The level floor and tail of a wheeled toy airliner, 300 a year, for dry rooms. X runs forward from the axle, Y from the centre line.

- Two fuselage sides, inner faces at y = ±18, start at x = 36 and end at 151.5. Their slots, 11.7 x 3.2 mm, are centred at x = 46, 65.75 and 129.5.
- The gearbox lies underneath from x = -11 to 26. It pushes up 37 N at x = 0; its front end is propped from below.
- Two 3 mm upright plates hold it, inner faces at y = ±9.4, with 13 mm tabs centred at x = 20.
- Tyres fill |y| > 16 from x = -32.5 to 32.5.
- A 3 mm upright nose plate half-laps the front on the centre line, meeting at x = 145. It pries up 81 N at x = 130.5.
- A fin's 10 x 3 mm tab enters at x = -45.
- Two connectors, together 19 x 17 mm, pass through near x = 60.
- A 52 x 35 mm battery holder hangs beneath, from x = 75.

The tail should show a tailplane.

The 3.2 mm slots call for 3 mm board. I laser-cut floor, boom and tailplane as one MDF piece, so only the fin's joint sits behind the wheels.

The cabin floor fills the 36 mm between the sides. Behind x = 36 it narrows to a 24.8 mm boom, 3.6 mm clear of each tyre. Open notches let the gearbox plates enter from the side. Three pairs of tabs meet the side slots: the rear pair takes the wheel load, and the front pair sits beside the prying nose plate.

Alone, the boom would see 37 × 36/37 = 36 MPa, too much for MDF. It relies on the propped gearbox beneath it, and that needs a test, as does the prying at the front.

The front slit is 5.5 mm deep with a flared mouth. The fin slot is 10.2 x 3.2 mm. The connector opening, 21 x 19 mm, leaves a 3.5 mm strip on the right, which the glued side backs up.

CAD program (FreeCAD, mm):

```python
"""Deck. Cabin floor, tail boom and tailplane in one."""

import FreeCAD as App
import Part
from FreeCAD import Vector

sheet = 3
slot_play = 0.2  # takes up the scatter of board and laser, and leaves room for white glue
lead_in = 0.5  # on tab tips and slit mouths
tab = 11.5
tab_pitch = 17.5
tab_proud = 6.5  # the deck's tabs stand out of the sides
case_w = 18.8
bolt_x = 20
side_y = 18  # inner faces of the sides
side_rear = 36  # clear of the tyres
belly_x = 57
belly_tabs = [belly_x - tab_pitch / 2, belly_x + tab_pitch / 2]
boom_tab_x = 46  # the deck's rear tabs take the wheels' load from the boom into the sides
deck_tabs = [boom_tab_x, belly_tabs[1], 129.5]
lap_x = 145  # where the nose plate's slit and the deck's meet
deck_front = 150.5
boom_y = case_w / 2 + sheet
boom_taper_x, boom_r = -10, 40
edge_r = 2  # on corners that hands meet
tailplane = [(-36.5, 5.7), (-42, 22.5), (-51, 22.5), (-54, 0)]
fin_tab_x, fin_tab = -45, 10
lead_way, lead_way_at = (21, 19), (61.5, -5)  # opening in the deck that passes both sockets side by side
plate_tab = 13


def corner(solid, point):
    """The upright edge at a corner of the outline."""
    middle = Vector(*point, sheet / 2)
    return min(solid.Edges, key=lambda e: e.CenterOfMass.distanceToPoint(middle))


def both_sides(half):
    """The corners of an outline that is symmetric about X."""
    return half + [(x, -y) for x, y in reversed(half) if y]


def plate(points):
    """A piece of sheet with the given outline."""
    outline = [Vector(x, y, 0) for x, y in points]
    return Part.Face(Part.makePolygon(outline + outline[:1])).extrude(Vector(0, 0, sheet))


def block(width, depth, x, y):
    """A rectangular piece of sheet, centred on (x, y)."""
    return Part.makeBox(width, depth, sheet, Vector(x - width / 2, y - depth / 2, 0))


def tab_bar(width, reach):
    """A pair of tabs, out to reach on either side of X, with lead-ins."""
    half = width / 2
    return plate(both_sides([
        (half, reach - lead_in),
        (half - lead_in, reach),
        (-half + lead_in, reach),
        (-half, reach - lead_in),
    ]))


def slit(depth):
    """Half of a cross lap, from its root at the origin to its flared mouth at +X."""
    half = (sheet + slot_play) / 2
    return plate(both_sides([(depth + lead_in, half + 2 * lead_in), (depth - lead_in, half), (0, half)]))


def motor_plate_notches():
    return [block(plate_tab + slot_play, 2 * sheet + slot_play, bolt_x, y) for y in (-boom_y, boom_y)]


cabin = [(deck_front, side_y), (side_rear, side_y), (side_rear, boom_y), (boom_taper_x, boom_y)]
deck = plate(both_sides(cabin + tailplane))
for (x, y), r in zip([cabin[0], *cabin[2:], *tailplane[1:3]], (edge_r, edge_r, boom_r, edge_r / 2, edge_r)):
    deck = deck.makeFillet(r, [corner(deck, (x, y)), corner(deck, (x, -y))])

tabs = [tab_bar(tab, side_y + sheet + tab_proud).translated(Vector(x, 0, 0)) for x in deck_tabs]
deck = deck.multiFuse(tabs).removeSplitter()

opening = block(*lead_way, *lead_way_at)
uprights = [e for e in opening.Edges if e.BoundBox.ZLength > sheet / 2]
opening = opening.makeFillet(sheet / 2, uprights)

cuts = motor_plate_notches() + [
    slit(deck_front - lap_x).translated(Vector(lap_x, 0, 0)),
    block(fin_tab + slot_play, sheet + slot_play, fin_tab_x, 0),
    opening,
]
for cut in cuts:
    deck = deck.cut(cut)

result = deck.removeSplitter()
Part.show(result)
```
